The shoulder joint of a small field robot's arm needs a carrier that hangs from the turning base above it. Datum: the shoulder's horizontal axis, z up, y sideways.

- The base is a 16 mm thick pad between z = 62 and 78. Its vertical edge face has M5 threads at y = ±33 and ±42 and 5 mm dowels at y = ±22, all at z = 70.
- On the outer side sits a reducer with a 95 mm flange and a 74 mm body that passes through. Twelve M3 screws lie on an 84 mm circle, the first at 15°.
- On the inner side a motor housing with a 95 mm flange takes the same screws.
- The two clamped faces must be 8 ± 0.05 mm apart, since they set the motor's position on its shaft.
- Torque about the axis: 40 N m rated, 82 N m peak.
- The fixed joint above ends at z = 82.
- Outdoor use; 20 a year.

One flat plate does the job: the pad's edge gives it an upright face, and the joint clamps straight through it. It is laser-cut from thicker 6061 plate, faced on both sides to 8 mm for the ±0.05 mm, then bored 74 mm and drilled.

It is 100 mm wide, just over the 95 mm flanges, with its lower end rounded to follow them. The top is flush with the pad at z = 78, which leaves 4 mm under the fixed joint.

The peak torque works on the row of four M5 screws. The outer ones see 82,000 × 42 / 5,706 = 604 N, which the clamped joint carries by friction. The pad's edge face holds the shoulder axis square. Two dowel holes set its height and its place sideways, and keep the plate from turning on that face, so the joint goes back in the same place after service.

CAD program (build123d, mm):

```python
"""Carrier plate of the shoulder joint. The reducer's seat lies on z = 0, and z points outward along the shoulder's axis; x is the brief's y, and y points up, as the brief's z."""

import math
from build123d import *

J1_TO_J2 = 100
SEAT_T = 8
WAVE_PCD = 84
WAVE_BODY = 74
WAVE_OUT = (62, 19)
FLANGE_T = 3
LINK_FACE = WAVE_OUT[1] + FLANGE_T
PAD_T = 16
PAD_W = 100
CHEEK_SCREWS_Y = (-42, -33, 33, 42)
CHEEK_DOWELS_Y = (-22, 22)
CLEARANCE = {3: 3.4, 4: 4.5, 5: 5.5, 6: 6.6, 8: 9}
DOWEL_FIT = 0.02
DOWN = (Align.CENTER, Align.CENTER, Align.MAX)
Z = Vector(0, 0, 1)


def sin(degrees):
    return math.sin(math.radians(degrees))


def cos(degrees):
    return math.cos(math.radians(degrees))


def ring(pcd, count, start=0):
    """Points on a bolt circle."""
    return [(pcd / 2 * cos(start + 360 * k / count), pcd / 2 * sin(start + 360 * k / count)) for k in range(count)]


def outline(*points, plane=Plane.XY):
    """A sketch through points; a third number rounds that corner."""
    with BuildSketch() as sketch:
        Polygon(*[p[:2] for p in points])
        for x, y, radius in (p for p in points if len(p) > 2):
            fillet(sketch.vertices().sort_by_distance((x, y, 0))[0], radius)
    return plane * sketch.sketch


def on(z, points):
    return [Pos(x, y, z) for x, y in points]


def drill(places, d, depth):
    with Locations(*places):
        Cylinder(d / 2, depth, align=DOWN, mode=Mode.SUBTRACT)


WAVE_SCREWS = ring(WAVE_PCD, 12, 15)


def joint_seat(place):
    """Bore and screw holes for a reducer; place lies on its seat."""
    drill([place], WAVE_BODY, SEAT_T)
    drill([place * p for p in on(0, WAVE_SCREWS)], CLEARANCE[3], SEAT_T)


top = J1_TO_J2 - LINK_FACE
with BuildPart() as cheek:
    extrude(outline((-PAD_W / 2, top), (-PAD_W / 2, -PAD_W / 2, PAD_W / 2 - 1), (PAD_W / 2, -PAD_W / 2, PAD_W / 2 - 1), (PAD_W / 2, top)), SEAT_T, dir=-Z)
    joint_seat(Pos())
    drill(on(0, [(y, top - PAD_T / 2) for y in CHEEK_SCREWS_Y]), CLEARANCE[5], SEAT_T)
    drill(on(0, [(y, top - PAD_T / 2) for y in CHEEK_DOWELS_Y]), 5 + DOWEL_FIT, SEAT_T)

result = cheek.part
```
